- Job: carries a servo motor's torque to the first gear of a robot's shoulder drive.
- All distances run from the motor's flange face along its shaft.
- Shaft: 24 mm, from a shoulder at 8.5 mm to its end at 45 mm. The end is tapped M6. An 8 mm wide key lies from 10.5 to 43 mm and stands 3 mm proud.
- Mating spur gear: module 1.5, 36 teeth, 20° pressure angle, 16 mm wide, lying from 37.5 to 53.5 mm. Centre distance is 49.5 mm.
- Load: 34 N m peak in both directions, at up to 4,240 rpm.
- Runs in oil. Backlash shows at the arm's tip, so the teeth must be accurate.
- 400 a year.

The centre distance fixes the tooth count: 2 × 49.5 / 1.5 − 36 = 30. The teeth are 18 mm wide, which covers the mating gear with 1 mm to spare at each end.

That gear reaches past the end of the shaft, so half of the pinion's teeth overhang it. I use the overhang: a recess 30 mm wide and 9 mm deep takes an end washer and the head of an M6 screw. The bore starts 0.5 mm beyond the shaft's end, so the washer clamps the pinion against the shoulder. A 38 mm hub carries the bore back to that shoulder and leaves about 3.2 mm at the keyway's corners.

Peak tooth force is 34 / 0.0225 = 1,510 N, or about 175 MPa at the root by the Lewis formula. Case-hardened 16MnCr5 bears that and resists wear. The blank is turned, hobbed, broached and hardened. The bore is then ground, and the flanks are ground last for accuracy.

CAD program (CadQuery, mm):

```python
"""Pinion 2. z = 0 is the toothed end, 54.5 mm from the motor's flange face; z runs back toward the motor."""

import math
import cadquery as cq

BACKLASH = 0.03  # how much a tooth is thinned, in modules


def polar(radius, angle):
    return radius * math.cos(math.radians(angle)), radius * math.sin(math.radians(angle))


KEY = {24: (8, 3.3)}  # DIN 6885: width, depth in the hub
SHAFT, REACH = 24, 45
PINION_2 = (1.5, 30, 18)  # module, teeth, width
WASHER_ROOM = (30, 9)
PINION_HUB = 38


def flank(module, teeth, backlash):
    """(radius, half angle) up an involute flank of 20 degrees, from root to tip."""
    pitch = module * teeth / 2
    base, root, tip = pitch * math.cos(math.radians(20)), pitch - 1.25 * module, pitch + module
    involute = lambda r: math.tan(a := math.acos(min(base / r, 1))) - a
    half = lambda r: math.degrees((math.pi / 2 - backlash) / teeth + involute(pitch) - involute(r))
    return [(r, half(r)) for r in (root, base, pitch, tip)]


def toothed(module, teeth, width):
    side, step = flank(module, teeth, BACKLASH), 360 / teeth
    outline = cq.Workplane("XY")
    for k in range(teeth):
        rise, fall = ([polar(r, k * step + way * a) for r, a in side] for way in (-1, 1))
        outline = outline.lineTo(*rise[0]) if k else outline.moveTo(*rise[0])
        outline = (
            outline.lineTo(*rise[1])
            .threePointArc(rise[2], rise[3])
            .lineTo(*fall[3])
            .threePointArc(fall[2], fall[1])
            .lineTo(*fall[0])
        )
    return outline.close().extrude(width)


length = REACH + WASHER_ROOM[1] - 8
hub = cq.Workplane("XY").circle(PINION_HUB / 2).extrude(length).faces(">Z").edges().chamfer(1)

part = (
    toothed(*PINION_2)
    .union(hub)
    .faces(">Z").workplane(origin=(0, 0, length)).hole(SHAFT)
    .faces(">Z").edges(cq.selectors.RadiusNthSelector(0)).chamfer(0.5)
    .faces("<Z").workplane(origin=(0, 0, 0)).hole(*WASHER_ROOM)
)

width, depth = KEY[SHAFT]
keyway = (
    cq.Workplane("XY", origin=(0, 0, -1))
    .box(SHAFT / 2 + depth, width, length + 2, centered=(False, True, False))
)

result = part.cut(keyway)
```
